Four robot leads, in a bundle just under 10 mm thick, pass through a reducer whose hollow input shaft spins round them at up to 4,583 rpm; this liner keeps them off it while they twist up to 190° either way. Measured from the reducer's output face inward, a recess 29 mm across and 2 mm deep turns with the slow output, and the spinning shaft has a 19 mm bore from 3 to 58 mm; a flat web with a 22 mm hole is later bolted over the output face. Grease is present, there is no load beyond the leads' rubbing, and 3,000 are needed a year.

The liner should turn with the slow output, so it gets a 1.9 mm flange of about 28.8 mm diameter that drops into the recess. The web covers the flange's edge and traps it, so no screws are needed. A flange exactly as thick as the recess is deep would hold the web off the output face if it were moulded 0.05 mm over size. At 1.9 ± 0.05 mm even the thickest lies 0.05 mm below that face. The web still traps the thinnest, whose 0.15 mm of play lets the tube's free end sway by 0.3 mm.

Acetal is slippery against the leads and unharmed by grease. Moulding wants taper and an even wall, and the tube has both: outside it narrows from 18 to 16.4 mm and inside from 15.6 to 14 mm, with 1.2 mm of wall at each end. The gap to the spinning 19 mm bore is 0.5 mm at the flange and grows to 1.3 mm at the free end, where the tube can sway most.

It is 58.9 mm long and reaches 1 mm past the shaft, so the leads never meet the shaft's edge. The mouth at the flange has a 1 mm chamfer. At the free end the leads would chafe on a sharp edge as they twist, so the bore's edge is rounded to a 0.5 mm radius.

CAD program (build123d, mm):

```python
"""J4 guide tube. Its axis is z; the reducer's output face is at z = 20, and inward is -z."""

import math
from build123d import *

PITCH = {3: 0.5, 4: 0.7, 5: 0.8, 6: 1, 8: 1.25, 10: 1.5, 12: 1.75}
LEAD_IN = 0.5
FIT = 0.03
CLOCK_SLOT = 0.6  # between the centres of the slot for a clocking dowel
RING_LEAD = 30
J4_OUT = 20
X, Y, Z = Vector(1, 0, 0), Vector(0, 1, 0), Vector(0, 0, 1)
WAYS = {"+X": X, "-X": -X, "+Y": Y, "-Y": -Y, "+Z": Z, "-Z": -Z}


def across(axis, level):
    """The sketch plane square to an axis; its coordinates are (y, z), (x, z) or (x, y)."""
    return {"X": Plane.YZ.offset(level), "Y": Plane.XZ.offset(-level), "Z": Plane.XY.offset(level)}[axis]


def at(way, level, spot=(0, 0), turn=0):
    """A place on a face that looks that way, with z out of the face."""
    origin = across(way[1], level).from_local_coords(spot)
    return Plane(origin, Y if way[1] == "X" else X, WAYS[way]).location * Rot(0, 0, turn)


def polar(r, angle, centre=(0, 0)):
    return centre[0] + r * math.cos(math.radians(angle)), centre[1] + r * math.sin(math.radians(angle))


def band(circles, inset=0):
    """The face inside a band laid anticlockwise round circles (u, v, radius): arcs and their tangents."""
    runs, edges = [], []
    for (u, v, r), (p, q, s) in zip(circles, circles[1:] + circles[:1]):
        a = math.degrees(math.atan2(q - v, p - u) - math.acos((r - s) / math.hypot(p - u, q - v)))
        runs.append((Vector(polar(r - inset, a, (u, v))), Vector(polar(s - inset, a, (p, q)))))
    for (a, b), (c, _) in zip(runs, runs[1:] + runs[:1]):
        edges += [Edge.make_line(a, b), Edge.make_tangent_arc(b, b - a, c)]
    return Face(Wire(edges))


def broken(profile):
    """The corners (r, z) of a turned section; a third figure at a corner is its chamfer."""
    points = []
    for before, corner, after in zip(profile[-1:] + profile[:-1], profile, profile[1:] + profile[:1]):
        here = Vector(corner[:2])
        ends = [here + (Vector(p[:2]) - here).normalized() * corner[2] for p in (before, after)] if len(corner) > 2 else [here]
        points += [(p.X, p.Y) for p in ends]
    return points


def half_section(profile):
    """A turned section, ready to revolve about z."""
    return Face(Wire.make_polygon([(r, 0, z) for r, z in broken(profile)]))


def places(holes, lift=0):
    """The mouth of each hole, or a place so far above it."""
    return [at(holes.way, holes.level, spot) * Pos(0, 0, lift) for spot in holes.spots]


def hole_tool(kind, d, depth):
    r = d / 2
    wall = [(r, 0), (r, -depth)]
    if kind == "tap":
        core, run_out = (d - PITCH[d]) / 2, depth + 2 * PITCH[d]
        wall += [(core, -depth), (core, -run_out)]
    if kind == "bore":
        wall = [(r + LEAD_IN, 0), (r, -LEAD_IN), (r, -depth)]
    if kind == "cone":
        wall = [(r + depth * math.tan(math.radians(RING_LEAD)), 0), (r, -depth)]
    return Solid.revolve(half_section([(0, 0), *wall, (0, wall[-1][1])]), 360, Axis.Z)


def slot_outlines(holes, inset=0):
    ways = [math.degrees(math.atan2(v - q, u - p)) for (u, v), (p, q) in zip(holes.spots, holes.pilots)]
    return [band([(*polar(side * CLOCK_SLOT / 2, way, spot), (holes.d + FIT) / 2) for side in (-1, 1)], inset) for spot, way in zip(holes.spots, ways)]


def cut_holes(table):
    """Cuts a table of holes in the part that is being built."""
    for holes in table.values():
        if holes.kind == "slot":
            add([Solid.extrude(across(holes.way[1], holes.level) * slot, -holes.depth * WAYS[holes.way]) for slot in slot_outlines(holes)], mode=Mode.SUBTRACT)
        else:
            tool = hole_tool(holes.kind, holes.d, holes.depth)
            add([place * tool for place in places(holes)], mode=Mode.SUBTRACT)


J4_INPUT = -38
J4_TUBE_TOP = J4_OUT - 0.1  # the flange lies below the output face, so that it never holds the web off
J4_TUBE_PROFILE = [(7, J4_INPUT - 1), (8.2, J4_INPUT - 1, 0.3), (9, J4_OUT - 2, 0.4), (14.3, J4_OUT - 2), (14.4, J4_TUBE_TOP), (7.8, J4_TUBE_TOP, 1)]
profile = J4_TUBE_PROFILE
holes = {}

with BuildPart() as piece:
    revolve(half_section(profile), Axis.Z)
    cut_holes(holes)
    fillet(piece.edges().filter_by(GeomType.CIRCLE).sort_by(SortBy.RADIUS)[0], 0.5)  # the bore's edge at the free end, where the leads rub

result = piece.part
```
